This housing carries a small cross shaft in a robot's wrist, and is also the journal on which the wrist's right side swings. Zero is its seat face in the wrist; plus is outward, in mm.

The wrist has a Ø28 bore below the seat, 10 deep, a Ø41 recess round it, and four M3 threads on Ø34. Their screw heads are Ø5.5 and 3 high. Grease stands behind the bore and must stay there. A gear turns up to −6.5.

The shaft's two bearings, 8 x 16 x 5, lie at −6 to −1 and 10.7 to 15.7. The wrist's own bearing, 25 x 37 x 7, lies at 7.5 to 14.5 behind a 0.3 shim, and must slide on by hand. Its fixed holder begins at 7.5. The static load there is about 75 N. Make 1,500 a year.

Three bearings share one axis here, so a single turned piece keeps them in line. C45 lets me grind the seats, and grows with heat like the bearings.

The shaft's bearings slide into 16.01 mm seats at both ends, against the 14 mm bore between them. Outside, the wrist's bearing slides onto 24.99 mm. The wall between these seats is 4.5 mm, ample for 75 N. A shoulder at 7.2 backs the shim.

The 27.97 mm pilot centres the piece in the wrist. A groove 2 mm wide and 1.2 deep in the middle of its 6 mm length takes an O-ring, which keeps the grease from creeping out round the pilot. The bore is open right through, so the shaft's inner bearing must have contact seals to keep the grease in there. The flange is 40 mm across and 3.5 thick. Its screw heads end at 6.5, 1 mm short of the fixed holder. The barrel beside them is 28 mm, which leaves 0.25 mm to each head.

The model, in build123d:

```python
"""Cross housing."""

import math
from types import SimpleNamespace as Sizes
from build123d import *

CLEAR = {2.5: 2.9, 3: 3.4, 4: 4.5, 5: 5.5, 6: 6.6, 8: 9}
BEARING = {"683": (3, 7, 3), "685": (5, 11, 5), "688": (8, 16, 5), "6800": (10, 19, 5), "6900": (10, 22, 6), "6902": (15, 28, 7),
           "6805": (25, 37, 7), "6807": (35, 47, 7), "6808": (40, 52, 7), "6811": (55, 72, 9)}
LEAD = 0.5  # lead-in chamfer of seats and pilots
FIT = 0.03
SLIDE = 0.01
MITRE = Sizes(module=0.8, teeth=20, face=3.5, hub=12, bore=6, back=16)
J5_SEAT = 35.2
WRIST_HALF = 29.5
CROSS_SEAT = -22.5
CROSS_CIRCLE = 34
CROSS_PILOT = 28
CROSS_RECESS = 41
FORK = Sizes(flange=54, square=43, flat=23, thick=3, circle=48, screw=3, pilot=42, dowel=3)  # the flanges in the forearm's fork
END_SHIM = 0.3
CUT = Mode.SUBTRACT


def polar(radius, angle, about=(0, 0)):
    return about[0] + radius * math.cos(math.radians(angle)), about[1] + radius * math.sin(math.radians(angle))


def bolt_circle(diameter, count, about=(0, 0), start=None):
    """Evenly spaced points; the first lies half a pitch off the x axis, unless start says otherwise."""
    return [polar(diameter / 2, (180 / count if start is None else start) + 360 * k / count, about) for k in range(count)]


def polygon(*corners):
    """A face through corners (x, y), or (x, y, radius) where they are rounded."""
    area = sum(a[0] * b[1] - a[1] * b[0] for a, b in zip(corners, corners[1:] + corners[:1]))
    corners = corners[::1 if area > 0 else -1]
    points, runs = [Vector(*c[:2]) for c in corners], []
    for corner, before, here, after in zip(corners, points[-1:] + points, points, points[1:] + points[:1]):
        radius, back, on = sum(corner[2:]), (before - here).normalized(), (after - here).normalized()
        half = math.radians(back.get_angle(on)) / 2
        runs.append([here + back * radius / math.tan(half), here + (back + on).normalized() * radius * (1 / math.sin(half) - 1),
                     here + on * radius / math.tan(half)] if radius else [here])
    with BuildLine(mode=Mode.PRIVATE) as rim:
        for run, following in zip(runs, runs[1:] + runs[:1]):
            if len(run) > 1:
                ThreePointArc(*run)
            if (following[0] - run[-1]).length > 1e-6:
                Line(run[-1], following[0])
    return Face(Wire(rim.edges()))


def turned(profile, place=Location(), mode=Mode.ADD):
    """Revolves a half section of (radius, z) corners about the z axis of place."""
    revolve(place * (Plane.XZ * polygon(*profile)), Axis(place), mode=mode)


def facing(at, way, x=None):
    """A place whose z axis looks along way."""
    return Location(Plane(at, x_dir=x or ((0, 1, 0) if abs(way[0]) > 0.9 else (1, 0, 0)), z_dir=way))


def on_z(z, spots, way=1):
    return [facing((x, y, z), (0, 0, way)) for x, y in spots]


def bore(places, *steps, lead=0, above=0):
    """Holes that go down from places in steps of (diameter, depth); lead chamfers the mouth, and above clears the way in."""
    first = steps[0][0] / 2
    profile = [(0, above)] + [(first + 2, above), (first + 2, 0)] * bool(above) + [(first + lead, 0)] + [(first, -lead)] * bool(lead)
    for (diameter, depth), below in zip(steps, steps[1:] + ((0,),)):
        profile += [(diameter / 2, -depth), (below[0] / 2, -depth)]
    with BuildPart() as tool:
        turned(profile)
    with Locations(*places):
        add(tool.part, mode=CUT)


def stepped(outside, inside=(), edge=LEAD):
    """A profile from the (diameter, z0, z1) steps of the outside and of the bore, both going up.
    Outer corners are chamfered where the step is high enough."""
    rim = [(d / 2, z) for d, *ends in outside for z in ends]
    rim += [(d / 2, z) for d, *ends in inside for z in ends][::-1] or [(0, outside[-1][2]), (0, outside[0][1])]
    profile = []
    for before, (r, z), after in zip(rim[-1:] + rim, rim, rim[1:] + rim[:1]):
        back, on = Vector(before[0] - r, before[1] - z), Vector(after[0] - r, after[1] - z)
        size = min(edge, 0.3 if min(back.length, on.length) < 2 else edge)
        if r and on.cross(back).Z > 0 and min(back.length, on.length) > 0.9:
            profile += [(round(r + way.X * size, 3), round(z + way.Y * size, 3)) for way in (back.normalized(), on.normalized())]
        else:
            profile.append((r, z))
    return profile


def ring_groove(diameter, z):
    """For an O-ring of 1.5 cord."""
    turned([(diameter / 2 - GROOVE_DEEP, z - 1), (diameter, z - 1), (diameter, z + 1), (diameter / 2 - GROOVE_DEEP, z + 1)], mode=CUT)


GROOVE_DEEP = 1.25
FORK_BEARING = WRIST_HALF + 0.5 - J5_SEAT  # inner face of the right bearing of J5, from its holder's flange
CROSS_IN, CROSS_OUT, CROSS_FLANGE = MITRE.back + 0.5 + CROSS_SEAT, J5_SEAT + FORK.thick + CROSS_SEAT, 3.5


def cross_housing_profile():
    stub_seat, (_, seat, wide), shoulder = BEARING["6805"][0], BEARING["688"], J5_SEAT + FORK_BEARING - END_SHIM + CROSS_SEAT
    return stepped([(CROSS_PILOT - FIT, CROSS_IN, 0), (CROSS_RECESS - 1, 0, CROSS_FLANGE),
                    (stub_seat + 3, CROSS_FLANGE, shoulder), (stub_seat - SLIDE, shoulder, CROSS_OUT)],
                   [(seat + SLIDE, CROSS_IN, CROSS_IN + wide), (seat - 2, CROSS_IN + wide, CROSS_OUT - wide),
                    (seat + SLIDE, CROSS_OUT - wide, CROSS_OUT)])


with BuildPart() as housing:
    turned(cross_housing_profile())
    ring_groove(CROSS_PILOT, CROSS_IN / 2)
    bore(on_z(CROSS_FLANGE, bolt_circle(CROSS_CIRCLE, 4)), (CLEAR[3], CROSS_FLANGE))

result = housing.part
```
